Needed: 100,000 wheels a year, two for each 30 g toy aeroplane, to roll on smooth floors and take landings of about 1.5 N each. The axle is 0.8 mm steel wire, straight for 6.6 mm between a bend on the inner side and a tip that is bent after the wheel is on, for which the jaws need 1.6 mm of bare wire. With the tail up, the propeller's tips pass 1 mm above the height of the axle's middle and must stay at least 10 mm off the floor.

The floor clearance asks for a radius above 9 mm; 25 mm of diameter gives it with room to spare. Acetal runs on steel wire without grease, and at this number it is injection moulded.

A solid tread would sink as it cooled, so the wheel is hollow from the inner side, with web and tread both about 1.5 mm thick. The tread is rounded to a 2.8 mm radius.

The hub is 3 mm across and 5 mm long, which leaves the jaws their 1.6 mm on a 6.6 mm axle. To get there it is set back 0.6 mm on the inner side, while its outer end is level with the tread's side. The 1.0 mm bore runs loose on the 0.8 mm wire and lies along the mould's pull. The gate is on the hub's outer end.

The model, in FreeCAD:

```python
"""Wheel."""

import math

import FreeCAD as App
import Part
from FreeCAD import Vector

WHEEL_D, WHEEL_W, WHEEL_BORE = 25, 5.6, 1
WHEEL_WALL, WHEEL_HUB_D = 1.5, 3
HUB_SETBACK = 0.6  # on the inner side: the wheel, pushed in, bares 1.6 of straight axle for the jaws that bend the tip

tyre_r, hub_r = WHEEL_W / 2, WHEEL_HUB_D / 2
shoulder, hollow_r = WHEEL_D / 2 - tyre_r, tyre_r - WHEEL_WALL

# lip: where the drafted inside of the rim meets the round of the tyre
draft = 0.2 / WHEEL_W
lip_z = (hollow_r * draft - math.sqrt(tyre_r**2 * (1 + draft**2) - hollow_r**2)) / (1 + draft**2)
lip_x = shoulder + hollow_r - draft * lip_z

axis = Vector(0, 0, 1)

web_bottom = Vector(0, 0, 0)
hollow_start = Vector(shoulder - hollow_r, 0, 0)
hollow_end = Vector(shoulder + hollow_r, 0, 0)
lip = Vector(lip_x, 0, lip_z)
tyre_end = Vector(shoulder - math.sqrt(tyre_r**2 - WHEEL_WALL**2), 0, WHEEL_WALL)
web_top = Vector(0, 0, WHEEL_WALL)

rim_profile = Part.Wire([
    Part.LineSegment(web_bottom, hollow_start).toShape(),
    Part.Arc(hollow_start, Vector(shoulder, 0, hollow_r), hollow_end).toShape(),  # hollow on the inner side
    Part.LineSegment(hollow_end, lip).toShape(),
    Part.Arc(lip, Vector(shoulder + tyre_r, 0, 0), tyre_end).toShape(),
    Part.LineSegment(tyre_end, web_top).toShape(),
    Part.LineSegment(web_top, web_bottom).toShape(),
])
rim = Part.Face(rim_profile).revolve(Vector(0, 0, 0), axis, 360)
lip_edge = min(rim.Edges, key=lambda edge: edge.CenterOfMass.z)
rim = rim.makeFillet(0.4, [lip_edge])

hub_profile = Part.makePolygon([
    Vector(0, 0, HUB_SETBACK - tyre_r),
    Vector(hub_r, 0, HUB_SETBACK - tyre_r),
    Vector(hub_r + 0.3, 0, WHEEL_WALL / 2),
    Vector(hub_r, 0, tyre_r),
    Vector(0, 0, tyre_r),
    Vector(0, 0, HUB_SETBACK - tyre_r),
])
hub = Part.Face(hub_profile).revolve(Vector(0, 0, 0), axis, 360)

bore = Part.makeCylinder(WHEEL_BORE / 2, 2 * WHEEL_W, Vector(0, 0, -WHEEL_W))

result = rim.fuse(hub).cut(bore)
Part.show(result)
```
